Background: a motor slides a reagent drawer out of a laboratory analyzer. This is the cover that the user sees on the drawer's steel face.

Datum: the steel face's front plane, at the middle of its width and its lower edge.
- Four metal lugs are bonded inside the cover's side walls and screwed to the steel face at 83 mm left and right, 47 and 132 mm up. Each lug reaches 44 mm from its screw to the wall; its leg is 24 mm wide and 28 mm deep, and leans 3 degrees inward toward the front.
- Neighbouring covers stand at 134 mm left, 133 mm right, 25 mm below and 177 mm above. None may touch as the drawer moves.
- The one at the right stands 42 mm proud; match it.
- Wiped with disinfectant, and pushed by hand at times.
- 300 a year.

At 300 a year a forming tool pays back where an injection mould would not, so this is a shallow pan, vacuum formed from 3 mm ABS and trimmed at the rim.

It measures 260 x 185 mm and stands 42 mm deep. That leaves 4 mm at the left, 3 mm at the right, 10 mm below and 7 mm above.

All four walls have 3 degrees of draft, which releases the pan from its tool and matches the lugs' lean. The inner side walls come 127 mm from the middle, where the lugs end. The vertical front edges have a 7 mm radius, so about 35 mm of each side wall stays flat inside, enough for the 28 mm legs. The upper and lower edges have 5 mm.

The face has no holes: the lugs take every screw from behind, and the motor makes a handle unnecessary.

The model, in CadQuery:

```python
"""Drawer front. x runs to the right, y to the rear and z up; the brief's datum lies at x = 64, y = -302, z = 713."""

from math import cos, radians, tan
import cadquery as cq

HALF_D = 300
BULKHEAD_T = 2
FACE_Y = -HALF_D - BULKHEAD_T
SKIN = 3
DRAFT = 3
LEAN = tan(radians(DRAFT))
FRONT_DEPTH = 42
DRAWER_FRONT_X = (-66, 194)
DRAWER_FRONT_Z = (698, 883)


def size(span):
    return abs(span[1] - span[0])


def drafted(span, rim, near, far, inset):
    """A trapezoid's corners (u, y) between two depths; its sides draw in towards the front."""
    a, b = (rim - near) * LEAN + inset, (rim - far) * LEAN + inset
    return [(span[0] + a, near), (span[0] + b, far), (span[1] - b, far), (span[1] - a, near)]


def pan_body(xs, zs, rim, depth, side_r, end_r, t=0, past=0):
    """A drafted rectangular cover that stands depth in front of its rim."""
    side = drafted(xs, rim, rim + past + 5, rim - depth + t, t / cos(radians(DRAFT)))
    wedge = drafted(zs, rim, rim + past, rim - 250, t)
    ends = (
        cq.Workplane("YZ", origin=(xs[0] - 10, 0, 0))
        .polyline([(y, z) for z, y in wedge])
        .close()
        .extrude(size(xs) + 20)
    )
    return (
        cq.Workplane("XY", origin=(0, 0, zs[0] - 10))
        .polyline(side)
        .close()
        .extrude(size(zs) + 20)
        .edges("|Z")
        .edges("<Y")
        .fillet(side_r - t)
        .intersect(ends)
        .faces("<Z or >Z")
        .edges("not >Y")
        .fillet(end_r - t)
    )


def drawer_front_body(*inside):
    return pan_body(DRAWER_FRONT_X, DRAWER_FRONT_Z, FACE_Y, FRONT_DEPTH, 7, 5, *inside)


result = drawer_front_body().cut(drawer_front_body(SKIN, 1))
```
